When a gripper's air is let off, a spring drives its piston forward at about 50 mm/s, and the head should land softly, 1.5 mm short of the cylinder's floor. The stop rides on the piston's 11.9 mm rod, in a groove 1.7 mm wide with an 11.2 mm floor, right against the head; the cylinder floor is flat from 13 to 20 mm diameter, and air enters through the cylinder's wall beside it, so the room outside 17 mm diameter must stay free. It rests under 13.6 N and may see 75 N when a finger is forced outward, in grease and at -10 to 60 °C. Each of 20,000 grippers a year takes one.

A plain ring does it, moulded in thermoplastic urethane, which is elastic enough to be pushed over the rod and tough enough for repeated landings. Its 11.2 mm bore stretches by 6.5 per cent over the 11.9 mm rod and then closes into the groove, so nothing else has to hold it.

The outside is 15 mm. That gives a landing band from 13 to 15 mm on the cylinder's floor, about 44 mm², so 75 N presses with 1.7 MPa. It also stays 1 mm clear of the free room all round, so the first air can reach the piston.

Thickness is 1.5 mm, the distance asked for, with 0.2 mm to spare in the groove. Both faces are flat and alike, so it cannot go on the wrong way round. The mould parts at one end face, and the gate sits on the rim.

The part in CadQuery (millimetres):

```python
"""Bumper."""

import cadquery as cq

BUMPER_D, BUMPER_BORE, BUMPER_T = 15, 11.2, 1.5
outside = BUMPER_D
bore = BUMPER_BORE
length = BUMPER_T

result = (
    cq.Workplane("XY")
    .circle(outside / 2)
    .circle(bore / 2)
    .extrude(length)
)
```
